- Job: grip for one of the two driven wheels of a 150 g combat robot.
- Hub: a nylon drum 28 in diameter and 7.2 wide, with 18 teeth, each 2 wide, out to a diameter of 31. A V groove 1.2 deep runs round the teeth at mid-width. The outer face is open inside a diameter of 20.
- The robot's side wall is 2 mm inboard of the hub's inner face.
- The axle is 13.2 above the robot's underside, and a rib hangs 3 below that underside beneath the axle. It must clear the floor.
- The shaft turns at 500 rpm; the robot must reach 0.8 m/s.
- Stall torque is 0.025 N m.
- Flat, dusty indoor floor; cuts and side blows from other robots.
- Two a year.

Floor clearance sets the diameter. The rib is 13.2 + 3 = 16.2 below the axle, so a radius of 18 leaves 1.8 under it. At 500 rpm a 36 tyre runs at π × 0.036 × 500 / 60 = 0.94 m/s, above the 0.8 asked.

Soft silicone grips a smooth floor and cures at room temperature. It is poured round the hub in a two-piece mould, so the rubber fills the teeth and the groove. The teeth carry the torque and the groove resists peeling, without relying on a bond.

The rubber is 2.5 thick over the teeth and 4 between them. It is 8 wide: flush with the hub on the inside, so the 2 mm gap to the wall stays, and 0.8 proud on the outside. That skin reaches in to a diameter of 21, covers the rim's face and keeps the tyre from sliding inboard. Both tread edges are rounded to 1.2.

The model, in CadQuery:

```python
"""Tyre."""

import cadquery as cq

TYRE_D, TYRE_W, TYRE_EDGE, TYRE_SKIN, TYRE_LIP_D = 36, 8, 1.2, 0.8, 21
HUB_W = TYRE_W - TYRE_SKIN
HUB_RIM_D = 28
KEYS, KEY_H, KEY_W = 18, 1.5, 2  # teeth that key the tyre
KEY_GROOVE = 1.2  # round the teeth; it keeps the tyre from peeling sideways


def hub_blank():
    """The hub's outside, which the tyre is cast round: a drum with a ring of grooved teeth."""
    tip = HUB_RIM_D / 2 + KEY_H
    teeth = (
        cq.Workplane("XY")
        .polarArray(HUB_RIM_D / 2, 0, 360, KEYS)
        .rect(2 * KEY_H, KEY_W)
        .extrude(HUB_W)
    )
    groove = (
        cq.Workplane("XZ")
        .polyline([
            (tip - KEY_GROOVE, HUB_W / 2),
            (tip + KEY_GROOVE, HUB_W / 2 - 2 * KEY_GROOVE),
            (tip + KEY_GROOVE, HUB_W / 2 + 2 * KEY_GROOVE),
        ])
        .close()
        .revolve(360, (0, 0, 0), (0, 1, 0))
    )
    return cq.Workplane("XY").circle(HUB_RIM_D / 2).extrude(HUB_W).union(teeth).cut(groove)


def tyre_blank():
    return (
        cq.Workplane("XY")
        .circle(TYRE_D / 2)
        .extrude(TYRE_W)
        .edges("%CIRCLE")
        .fillet(TYRE_EDGE)
        .faces(">Z")
        .workplane(origin=(0, 0, TYRE_W))
        .hole(TYRE_LIP_D)
    )


blank, hub = tyre_blank(), hub_blank()

result = blank.cut(hub)
```
